Two of these pieces, alike, close round a joint between robot links and hold its toothed faces together. Measured from the plane where the faces meet, each flange has a 93 mm rim 2.2 mm thick, then a 30° flank down to an 87 mm neck, and widens again from 6 mm on. Torque of 150 Nm and bending of 113 Nm together push the faces apart with up to 11 kN. A rubber band of 113 mm inside diameter will lie over the closed pair, and a technician must be able to open it with a hex key from outside. Yearly need: 60,000.

The flanks turn a pull round the ring into axial force, so two M4 screws can do the work. At 3 kN each and a friction of 0.15 they give π × 3 / tan(30° + 8.5°) = 11.8 kN, against the 11 kN asked. At 0.2 it would be only 10.7 kN, so this is to be tested.

The ring is turned from 6061-T6 with a groove whose 30° flanks match the flanges. Its bore and groove floor stand 0.5 mm clear of neck and rim, so only the flanks touch. It is 11 mm wide in the 12 mm between the flanges' shoulders, and 113 mm outside to carry the band.

Splitting leaves 2 mm between the closed halves, so the screws pull on the flanks and never bottom out. Each half has a counterbored hole at one end and a thread 10.5 mm deep at the other. One part number thus serves both sides, and both screws can be reached from outside.

The model, in CadQuery:

```python
"""Large clamp half. Both halves are alike: a counterbore at one end, a thread at the other."""

from math import radians, tan
import cadquery as cq

LEAD = 0.4
THREAD_PITCH = {2: 0.4, 3: 0.5, 4: 0.7, 5: 0.8, 6: 1, 8: 1.25, 16: 1.5}
CLEARANCE = {2: 2.4, 3: 3.4, 4: 4.5, 6: 6.6, 8: 9}

r, band_t = 58, 1.5

CLAMP_IN = 11.5
NECK_IN = 14.5
RIM_T = 2.2
FLANK = 30
CLAMP_W = 11
CLAMP_GAP = 2
CLAMP_SCREW_IN, CLAMP_SEAT, CLAMP_THREAD, CLAMP_COUNTERBORE = 7.5, 10, 10.5, 8


def lean(angle, height):
    return tan(radians(angle)) * height


def tap_drill(d, depth, pitch=None):
    """Diameter and depth of the drilling for a thread."""
    pitch = pitch or THREAD_PITCH[d]
    return round(d - pitch + 0.01, 1), depth + 2 * pitch


def clamp_profile(r):
    bore, groove, half = r - NECK_IN + 0.5, r - CLAMP_IN + 0.5, CLAMP_W / 2
    outer = r - band_t
    mouth, floor = (RIM_T + lean(FLANK, r - CLAMP_IN - x) for x in (bore, groove))
    return [
        (bore, -half + 0.3),
        (bore + 0.3, -half),
        (outer - LEAD, -half),
        (outer, -half + LEAD),
        (outer, half - LEAD),
        (outer - LEAD, half),
        (bore + 0.3, half),
        (bore, half - 0.3),
        (bore, mouth),
        (groove, floor),
        (groove, -floor),
        (bore, -mouth),
    ]


ring = cq.Workplane("XZ").polyline(clamp_profile(r)).close().revolve(360, (0, 0), (0, 1))
side = cq.Workplane("XZ", origin=(0, CLAMP_GAP / 2, 0)).rect(2 * r, 2 * r).extrude(-r)

# clamp screw: clearance hole below the seat, counterbore open to the outside
seat = (r - CLAMP_SCREW_IN, CLAMP_SEAT, 0)
clearance = cq.Workplane("ZX", origin=seat).circle(CLEARANCE[4] / 2).extrude(-CLAMP_SEAT)
counterbore = (
    cq.Workplane("ZX", origin=seat)
    .center(0, 4)
    .slot2D(8 + CLAMP_COUNTERBORE, CLAMP_COUNTERBORE, 90)
    .extrude(r)
)

# thread at the other end
entry = (CLAMP_SCREW_IN - r, CLAMP_GAP / 2, 0)
drill_d, drill_depth = tap_drill(4, CLAMP_THREAD)
thread = cq.Workplane("XZ", origin=entry).circle(4 / 2).extrude(-CLAMP_THREAD)
drilling = cq.Workplane("XZ", origin=entry).circle(drill_d / 2).extrude(-drill_depth)

result = ring.intersect(side).cut(clearance).cut(counterbore).cut(thread).cut(drilling)
```
